The lift of a pallet shuttle stops at three shaft positions, each reported by an inductive switch. This part turns with the shaft and triggers them.

The shaft is 25 mm, with an 8 x 7 key. The switches are 8 mm in diameter with a 2 mm range. They stand parallel to the shaft, 36 mm from its axis, and their faces lie 1 mm from this part's near face. Count angles from straight down, in the lifting direction, which is anticlockwise seen from the switches. The switches are then at 110, 250 and 360 degrees, and at the first station the key is at 52.35 degrees. The part must trigger only one switch at a time and need no angular setting. It turns at 56 degrees a second and carries no load. 120 a year.

Inductive switches want steel, and S235 plate is enough. The part is a round hub with one finger, laser-cut from 12 mm plate, then reamed and broached.

The keyway fixes the angle. At the first station the finger must stand at 110 degrees and the key at 52.35, so the finger lies 57.65 degrees ahead of the keyway. No angle is left to adjust; only the 1 mm gap to the switches is set, before the set screw is tightened.

The part also goes onto the shaft back to front. At the first station its finger then stands 5.3 degrees short of straight down, and triggers the third switch. So a spot 3 mm wide and 1 mm deep is drilled in the hub's near face, and shows the fitter which side goes toward the switches.

The finger is 10 mm wide and reaches a radius of 42 mm, so it covers the 8 mm switch face, which ends at 40. The hub's radius is 22 mm. That leaves 10 mm to the nearest edge of a switch, so the hub itself does not trigger one. An M5 set screw opposite the keyway holds the part along the shaft; the 12 mm thickness gives it room. The finger's roots are rounded to 6 mm.

The model, in build123d:

```python
"""Flag."""

from functools import cache
from build123d import *

SHAFT_D = 25
KEY_W = 8
KEY_SLOT = 3.3
GEAR_TEETH = 34
PIN_LEAD = 110
LIFTED = 360 - 2 * PIN_LEAD
FLAG_T = 12
FLAG_HUB = 44
SWITCH_R = 36
FLAG_ANGLE = 180 - LIFTED / 2
UP, DOWN = (Align.CENTER, Align.CENTER, Align.MIN), (Align.CENTER, Align.CENTER, Align.MAX)
X = Vector(1, 0, 0)
CUT = Mode.SUBTRACT


def on(origin, normal, across=None):
    """A place whose z stands on a face, with its x along `across`."""
    return Location(Plane(origin, x_dir=across, z_dir=normal))


def block(x, y, z, mode=Mode.ADD):
    with Locations((sum(x) / 2, sum(y) / 2, min(z))):
        Box(abs(x[1] - x[0]), abs(y[1] - y[0]), abs(z[1] - z[0]), align=UP, mode=mode)


def bores(d, depth, places):
    with Locations(*places):
        Cylinder(d / 2, depth, align=DOWN, mode=CUT)


def keyway(d, z):
    block((0, d / 2 + KEY_SLOT), (-KEY_W / 2, KEY_W / 2), z, CUT)


LINK_ANGLE = PIN_LEAD / 2 - 90 / GEAR_TEETH
FLAG_SET_SCREW = on((-FLAG_HUB / 2, 0, FLAG_T / 2), -X)


@cache
def flag_blank():
    with BuildPart() as part:
        with BuildSketch() as plate:
            Circle(FLAG_HUB / 2)
            Rectangle(SWITCH_R + 6, 10, rotation=FLAG_ANGLE - LINK_ANGLE, align=(Align.MIN, Align.CENTER))
            fillet([v for v in plate.vertices() if abs(Vector(v).length - FLAG_HUB / 2) < 1e-6 and v.Y > 1], 6)
        extrude(amount=FLAG_T)
    return part.part


@cache
def make_flag():
    """Keyed to its shaft, so that its finger needs no angular setting. z = 0 is the far face, z = 12 the near one, toward the switches; the keyway is on +x."""
    with BuildPart() as part:
        add(flag_blank())
        bores(SHAFT_D, FLAG_T, [(0, 0, FLAG_T)])
        keyway(SHAFT_D, (0, FLAG_T))
        bores(5, FLAG_HUB / 2, [FLAG_SET_SCREW])
        bores(3, 1, [(0, -17, FLAG_T)])  # a spot that marks the near face
    return part.part


result = make_flag()
```
